Spare buffer tubes lie coiled against the flat underside of a 1.5 mm stainless steel tray, and four of these parts hold the coil up. They stand 45 mm either side of the tray's centreline, in pairs 155 mm apart along it. The bundle is up to 11 mm high and 15 mm wide and is slipped in from the centreline. At 45 mm out, the surrounding canister leaves 23 mm below the tray. A finger may pull on the free end with 50 N. The tray's upper face must stay smooth for bare fibres, and no edge may nick a tube. With four in each product, 8,000 are made a year.

Fasteners through the tray would stand up among the fibres, so the hook is spot welded. It is stamped and bent from 1.5 mm 316L strip, the tray's own metal and thickness.

The section is a C, 16 mm high, with 13 mm clear inside for the bundle and a 22 mm arm over it. A 50 N pull at the arm's tip bends the upright with 50 x 21.25 Nmm over 8.25 mm³, or 129 MPa, below yield.

The arm covers the foot, which would block a welding electrode. The foot therefore runs 50 mm along the tray, 14 mm past the 22 mm wide arm on each side, with room for one spot at each end. A 3 mm hole in its middle takes the die's pilot and later the welding jig's pin.

The arm's free corners have 8 mm radii, so tubes slide past them. The edges of the strip itself are square and burred as stamped, and could nick the tubes that lie across the arm and foot. The bent hooks are therefore tumbled until all edges are free of burrs and rounded by about 0.3 mm, before they are welded on.

CAD program (CadQuery, mm):

```python
"""Storage hook, drawn upside down.

The tray's underside is at z = 0, and the canister's wall lies toward +Z.
The upright's outer face is at x = 0, and the tray's centreline at x = -45.
"""

import cadquery as cq

HOOK_T, HOOK_BEND, HOOK_W, HOOK_H, HOOK_ARM = 1.5, 2, 22, 16, 22
FOOT_L, FOOT_W, FOOT_R, FOOT_GAP = 50, 12, 2, 6
JIG_HOLE = 3  # takes the die's pilot and the welding jig's pin
HOOK_R = 8
EDGE_R = 0.3  # tumbled, so that no edge nicks a tube

fold = HOOK_T + HOOK_BEND
hook = (
    cq.Workplane("XZ")
    .moveTo(-2 * fold, 0)
    .lineTo(-fold, 0)
    .tangentArcPoint((fold, fold))
    .lineTo(0, HOOK_H - fold)
    .tangentArcPoint((-fold, fold))
    .lineTo(-HOOK_ARM, HOOK_H)
    .lineTo(-HOOK_ARM, HOOK_H - HOOK_T)
    .lineTo(-fold, HOOK_H - HOOK_T)
    .tangentArcPoint((HOOK_BEND, -HOOK_BEND))
    .lineTo(-HOOK_T, fold)
    .tangentArcPoint((-HOOK_BEND, -HOOK_BEND))
    .lineTo(-2 * fold, HOOK_T)
    .close()
    .extrude(HOOK_W / 2, both=True)
    .edges("|Z")
    .edges("<X")
    .fillet(HOOK_R)
)

# a spot weld on each side of the arm
foot_x = -fold - FOOT_GAP - FOOT_W / 2
neck = (
    cq.Workplane("XY")
    .center(-fold - FOOT_GAP / 2, 0)
    .rect(FOOT_GAP, HOOK_W)
    .extrude(HOOK_T)
)
foot = (
    cq.Workplane("XY")
    .center(foot_x, 0)
    .rect(FOOT_W, FOOT_L)
    .extrude(HOOK_T)
    .union(neck)
    .edges("|Z and (not >X)")
    .fillet(FOOT_R)
    .faces(">Z")
    .workplane(origin=(foot_x, 0, 0))
    .hole(JIG_HOLE)
)

# the outlines run smoothly, so the rounding spreads from their arcs to all edges
result = hook.union(foot).edges("%CIRCLE").fillet(EDGE_R)
```
